- The rear caster of a serving robot slides up and down on two 12 mm steel posts. This piece guides one post through the chassis plate.
- Datum: the plate's underside, z = 0. The plate is 5 mm thick, with a reamed 16 mm hole.
- The caster's carrier has its top at z = −34 at rest and rises 15 mm. A 4 mm rubber ring lies on it round the post and must meet this piece at full travel.
- A coil spring, 24 mm outside and 20.8 inside, stands on the carrier and is 31 mm long at rest. It pushes up on this piece.
- The post's upper stop will be set to this piece's top.
- Door sills push the caster sideways at z = −82. The post must not jam.
- Silicone grease is allowed; floor dust and damp are normal.
- 300 a year.

Jamming decides the length. A sideways push far below the guide becomes a pair of forces at its ends, and the shorter the guide, the larger they are. I let the bush rise 36.5 mm above the plate's underside and reach 15 below, which gives about 51 mm of bore. The push acts some 93 mm below its middle, so the end forces add up to 2 × 93 / 51 = 3.6 times the push. At a greased friction of about 0.1 that resists with a third of it.

Acetal slides well on steel and turns cleanly from bar. The bore is 12.3 mm, plain all the way. The lower end follows from the travel: 34 − 15 − 4 = 15 mm. A 3 mm flange of 27 mm diameter takes the spring, and a 19 mm nose centres it.

The seat is 0.09 mm over the hole for a press fit, and a groove just above the plate takes a retaining ring. Above that the neck drops to 15.8 mm, so it passes the hole freely.

The part in FreeCAD (millimetres):

```python
"""Caster bush."""

import FreeCAD as App
import Part
from FreeCAD import Vector

PLATE_T, RUBBER_T = 3, 4
CHASSIS_T = 5
BUSH_LEAD = 0.5
SPRING_L = 31
CASTER_TRAVEL = 15
BUSH_D, BUSH_BORE, BUSH_FLANGE, BUSH_FLANGE_T, BUSH_PILOT, BUSH_PRESS = 16, 12.3, 27, 3, 19, 0.09  # in reamed holes
BUSH_TOP, BUSH_GROOVE = 6.5, (15.2, 1.3)  # a DIN 471 ring over the plate keeps the bush from cocking
BUSH_RELIEF, BUSH_LAND = 14, 8  # only for a relieved bore; this bush's is plain
CASTER_RISE, BUSH_NECK = 30, 15.8


def ring(outer, bore, height):
    return Part.makeCylinder(outer / 2, height).cut(Part.makeCylinder(bore / 2, height))


def revolved(*profile):
    """A turned piece from its outline of radius and height."""
    points = [Vector(r, 0, z) for r, z in profile]
    face = Part.Face(Part.makePolygon(points + points[:1]))
    return face.revolve(Vector(0, 0, 0), Vector(0, 0, 1), 360)


def bush_outline(travel, rise=0, plate=PLATE_T):
    """From its nose, which meets the carrier's rubber ring after that travel, up to its top."""
    nose, seat = travel + RUBBER_T - SPRING_L - BUSH_FLANGE_T, (BUSH_D + BUSH_PRESS) / 2
    neck, seat_top, top = BUSH_NECK / 2, BUSH_TOP + plate - PLATE_T, BUSH_TOP + rise
    end = [(neck, seat_top), (neck, top - 0.4), (neck - 0.4, top)] if rise else [(seat - 0.4, top)]
    return [(BUSH_PILOT / 2 - 0.8, nose), (BUSH_PILOT / 2, nose + 0.8), (BUSH_PILOT / 2, -BUSH_FLANGE_T), (BUSH_FLANGE / 2, -BUSH_FLANGE_T),
            (BUSH_FLANGE / 2, 0), (seat, 0), (seat, seat_top - 0.4), *end]


travel = CASTER_TRAVEL
relieved = False
rise = CASTER_RISE
plate = CHASSIS_T

outline, (groove, width) = bush_outline(travel, rise, plate), BUSH_GROOVE
nose, mouth = outline[0][1], (BUSH_RELIEF if relieved else BUSH_BORE) / 2
step = [(BUSH_BORE / 2, BUSH_TOP - BUSH_LAND), (mouth, BUSH_TOP - BUSH_LAND - 0.3)] if relieved else []
bush = revolved(*outline, (BUSH_BORE / 2, BUSH_TOP + rise), *step, (mouth, nose + BUSH_LEAD), (mouth + BUSH_LEAD, nose))
bush = bush.cut(ring(BUSH_FLANGE, groove, width).translated(Vector(0, 0, plate)))

result = bush
Part.show(result)
```
